Two opposed jaws hold a plastic plate over a work station until a pusher takes it down. This note is for the front one; 20 a year.

Datum: the station's axis and the table top. The plate is 11.6 mm wide between the jaws and 2.3 thick, and its underside rests at 42.5. The pusher is 8 mm across and leans on the plate with 24 N while the jaws draw back. The plate must then fall through freely.

The jaw slides in a closed slot 12 mm wide, from 31 to 46 high, between 22 and 48 mm from the axis. An air cylinder moves it 10 mm, and pushes with 39 N and pulls with 33 N at most. The cylinder's M4 rod lies at height 37.5, and its end is 57 mm from the axis when drawn back. The jaw cycles 40 times a minute.

The jaw is a plain slide with a step at its tip. It is milled from 42CrMo4, hardened, and ground to 11.94 x 14.94 mm, which leaves 0.06 mm in the slot each way.

Shut, the tip stands 4.5 mm from the axis, so two jaws leave 9 mm for the 8 mm pusher. The ledge is 1.5 mm deep and ends in a wall 6 mm out. The plate's edge at 5.8 mm rests on 1.3 mm of ledge with 0.2 mm to spare. Open, the tip is at 14.5 mm and the plate drops clear.

Half of the 24 N rests on each jaw. It bears 17 mm in front of the slot, which holds the jaw over 26 mm, so the slot's mouth carries 12 x 43 / 26 = 20 N and its far end holds the jaw down with 8 N. With friction of 0.3 at all three places, drawing it out takes 0.3 x (12 + 20 + 8) = 12 N of the 33 N. The jaw is 49.5 mm long, so the M4 rod enters it by 7 mm, in a thread 9 mm deep.

The model, in FreeCAD:

```python
"""Front jaw."""

import FreeCAD as App
import Part
from FreeCAD import Vector

BACK = Vector(0, 1, 0)
PLAY = 0.06  # running clearance, taken off the slide or shaft
PITCH = {3: 0.5, 4: 0.7, 5: 0.8, 6: 1, 8: 1.25, 10: 1.5, 12: 1.75, 16: 2}

BED_H = 24
STRIP_T = 5
TRACK_H = BED_H + STRIP_T
OVERLAY_T = 6  # plates that lie on the strips
OVERLAY_H = TRACK_H + OVERLAY_T
RAIL_FLOOR = 8
LEDGE_H = OVERLAY_H + RAIL_FLOOR - 0.5  # the plate steps down from the rail on to the jaws
SLIDE_CYL = dict(stroke=10, rod=4, out=28)
JAW_W, JAW_H, JAW_FLOOR, JAW_TOP, JAW_SHUT, JAW_LEDGE = 12, 37.5, 31, 46, 4.5, 1.5  # slot's width, rod's height, slot's floor and top, shut tip from the axis, ledge's depth
FRONT_FACE = -85
THREAD_IN = 7


def tapped(d, point, way, depth):
    """Blind threads, with the tap drill's hole beyond them."""
    pitch = PITCH[d]
    thread = Part.makeCylinder(d / 2, depth, point, way)
    drill = Part.makeCylinder((d - pitch) / 2, depth + 2 * pitch, point, way)
    return thread.fuse(drill)


def slide_end(face):
    """How far from the track's middle a slide ends, whose cylinder is mounted on this face."""
    return abs(face) - SLIDE_CYL["out"] + THREAD_IN


face = FRONT_FACE

tip, end, low, top = -JAW_SHUT - SLIDE_CYL["stroke"], -slide_end(face), JAW_FLOOR + PLAY / 2, JAW_TOP - PLAY / 2
width = JAW_W - PLAY
outline = [(end, low), (tip, low), (tip, LEDGE_H), (tip - JAW_LEDGE, LEDGE_H), (tip - JAW_LEDGE, top), (end, top)]
points = [Vector(-width / 2, y, z) for y, z in outline]
jaw = Part.Face(Part.makePolygon(points + points[:1])).extrude(Vector(width, 0, 0))
jaw = jaw.cut(tapped(SLIDE_CYL["rod"], Vector(0, end, JAW_H), BACK, THREAD_IN + 2))

result = jaw.removeSplitter()
Part.show(result)
```
